Operators guide a robot carriage by pushing a metal bar at its end, and this part makes one end of that bar a comfortable, clearly marked grip. The bar is 26 mm deep in the pushing direction and 19 mm thick, with an M4 tapped hole in its top, 18.5 mm from its inner face and 21.5 mm from its end. Its inner face closes a 2 mm gap to the carriage when pushed, so nothing may stand beyond it, and a hood on the carriage lies 0.3 mm under the bar up to 4.5 mm from the bar's end. Pushes are normally under 20 N, though someone may lean on it; each carriage has two of this hand, so 300 a year, in an indoor workshop.

A hood that slips over the bar's end gives the hand rounded plastic in place of metal edges. Its finger recess and rib would need a slide in a mould, so 300 a year are printed in PA12 powder and dyed.

- The body is 36.5 × 56 mm, and its outer edges are rounded by 3 mm. A plain block, rounded and then cut, would have square edges where fingers grip: the front wall's lower edge, the end wall's inner edges, at its foot and upright at its front, and the edges of recess and rib. So the body has its step before it is rounded, which gives both walls' edges the same 3 mm, and the edges of recess and rib are rounded by 1 mm.
- Its inner side is open and ends 0.5 mm short of the bar's inner face. A push can take up the play in the fit, and a hood level with that face would then stand 0.2 mm beyond it; this one stays 0.3 mm short of it.
- The wall in front of the bar is 10.8 mm thick and passes a push straight to the metal. The fit has 0.2 mm of play.
- The underside is open, because the hood below leaves only 0.3 mm. Only the end wall, beyond the bar, reaches 9 mm down.
- That wall has a recess 2.5 mm deep with an 8 mm wide rib for the fingers.
- Two arrowheads, 1 mm high, show the directions of travel.
- One M4 screw in an 8 mm counterbore holds it, with 6 mm of nylon under the head.

The model, in OpenSCAD:

```openscad
// Paddle cap left. A hood over the end of the bar, here called the paddle, with a finger rib in its side and two arrowheads on top.
//
// x = 0 is the bar's inner face, y = 0 the screw's axis, 21.5 mm from the bar's end, and z = 0 the bar's underside.

$fn = 48;
eps = 0.01;

CLEAR_4 = 4.5;
COVER_PLAY = 0.2;
PLATE_W = 315;
PLATE_T = 19;
PADDLE_W = 26;
PADDLE_CAP_Y = 136;
PADDLE_CAP_L = 37;
PADDLE_CAP_W = 56;
PADDLE_CAP_TOP = 29;
PADDLE_CAP_SKIRT = 9;
PADDLE_CAP_SUNK = 4;
PADDLE_CAP_BACK = 0.5;  // from the bar's inner face to the hood, more than the play that a push takes up

half = PADDLE_CAP_W / 2;
middle = PADDLE_CAP_L / 2;
inside = PLATE_W / 2 - PADDLE_CAP_Y + COVER_PLAY;
step = inside + COVER_PLAY;  // where the end wall goes on down; the small radius there lets the rounding run on from wall to wall
step_r = 0.1;
edge_r = 3;
rim_r = 1;
recess = [24, 26, 2.5];
recess_r = 3;
arc_step = 360 / $fn;

// An arc that widens from radius r, by a rounding of radius f, up to height z.
function flare(r, f, z) =
    [for (a = [0 : arc_step : 90]) [r + f * (1 - cos(a)), z - f * (1 - sin(a))]];

module block(x0, x1, y0, y1, z0, z1) {
    translate([x0, y0, z0]) cube([x1 - x0, y1 - y0, z1 - z0]);
}

// A sphere with points at its poles, so that it reaches its full radius on every axis.
module ball(r) {
    rotate_extrude()
        intersection() {
            circle(r);
            translate([0, -r]) square([r, 2 * r]);
        }
}

module rounded_block(x0, x1, y0, y1, z0, z1, r) {
    hull()
        for (x = [x0 + r, x1 - r], y = [y0 + r, y1 - r], z = [z0 + r, z1 - r])
            translate([x, y, z]) ball(r);
}

// The hollow of the step's corner, a thin rod that flares at both ends of the hood.
module step_hollow() {
    l = (PADDLE_CAP_L - PADDLE_CAP_BACK) / 2;
    r = step_r + edge_r;
    arc = flare(step_r, edge_r, l);
    translate([PADDLE_CAP_BACK + l, step - step_r, -step_r])
        rotate([0, 90, 0])
            rotate_extrude()
                polygon(concat(
                    [[0, -l - eps], [r, -l - eps]],
                    [for (i = [len(arc) - 1 : -1 : 0]) [arc[i][0], -arc[i][1]]],
                    arc,
                    [[r, l + eps], [0, l + eps]]));
}

module body() {
    rounded_block(PADDLE_CAP_BACK, PADDLE_CAP_L, -half, half, 0, PADDLE_CAP_TOP, edge_r);
    rounded_block(PADDLE_CAP_BACK, PADDLE_CAP_L, step, half, -PADDLE_CAP_SKIRT, PLATE_T, edge_r);
    difference() {
        block(PADDLE_CAP_BACK, PADDLE_CAP_L, step - step_r, half - edge_r, -step_r, edge_r + 1);
        step_hollow();
    }
}

// A rounded rectangle that goes down from z = 0 and widens at the recess's rim.
module recess_cutter() {
    u = recess[0] / 2 - recess_r;
    v = recess[1] / 2 - recess_r;
    corners = [[u, v], [-u, v], [-u, -v], [u, -v]];
    section = concat(
        [[recess_r, -recess[2]]],
        flare(recess_r, rim_r, 0),
        [[recess_r + rim_r, eps]]);  // corner radius and height of each ring
    points = [
        for (s = section, q = [0 : 3], a = [0 : arc_step : 90])
            [corners[q][0] + s[0] * cos(90 * q + a), corners[q][1] + s[0] * sin(90 * q + a), s[1]]
    ];
    rings = len(section);
    n = len(points) / rings;
    polyhedron(points, concat(
        [[for (j = [0 : n - 1]) j]],
        [for (i = [0 : rings - 2], j = [0 : n - 1])
            [i * n + j, (i + 1) * n + j, (i + 1) * n + (j + 1) % n]],
        [for (i = [0 : rings - 2], j = [0 : n - 1])
            [i * n + j, (i + 1) * n + (j + 1) % n, i * n + (j + 1) % n]],
        [[for (j = [n - 1 : -1 : 0]) (rings - 1) * n + j]]));
}

// The rib's outline, drawn in by inset on all sides but the root.
module rib_outline(inset) {
    intersection() {
        offset(r = 5 - inset) offset(delta = -5)
            polygon([
                [half - 12.5, -15],
                [half + 2.5, 3],
                [half + 2.5, PLATE_T - 3],
                [half - 12.5, PLATE_T + 15]
            ]);
        translate([half - 2.5 - eps, -20]) square([10, PLATE_T + 40]);
    }
}

module finger_rib() {
    // both sides, but not at the rib's root
    translate([middle, 0, 0])
        rotate([90, 0, 90])
            hull()
                for (a = [0 : 2 * arc_step : 90])
                    linear_extrude(2 * (4 - rim_r + rim_r * sin(a)), center = true)
                        rib_outline(rim_r * (1 - cos(a)));
}

module arrowheads() {
    translate([middle, 0, PADDLE_CAP_TOP - eps])
        for (a = [0, 180])
            rotate(a) translate([8.5, 0, 0]) cylinder(r = 6, h = 1 + eps, $fn = 3);
}

module screw_hole() {
    translate([middle, 0, PLATE_T - eps])
        cylinder(d = CLEAR_4, h = PADDLE_CAP_TOP - PLATE_T + 2 * eps);
    translate([middle, 0, PADDLE_CAP_TOP - PADDLE_CAP_SUNK])
        cylinder(d = 8, h = PADDLE_CAP_SUNK + eps);
}

difference() {
    body();
    block(-1, PADDLE_W + COVER_PLAY, -half - 1, inside, -1, PLATE_T);
    translate([middle, half, PLATE_T / 2]) rotate([-90, 0, 0]) recess_cutter();
    screw_hole();
}
finger_rib();
arrowheads();
```
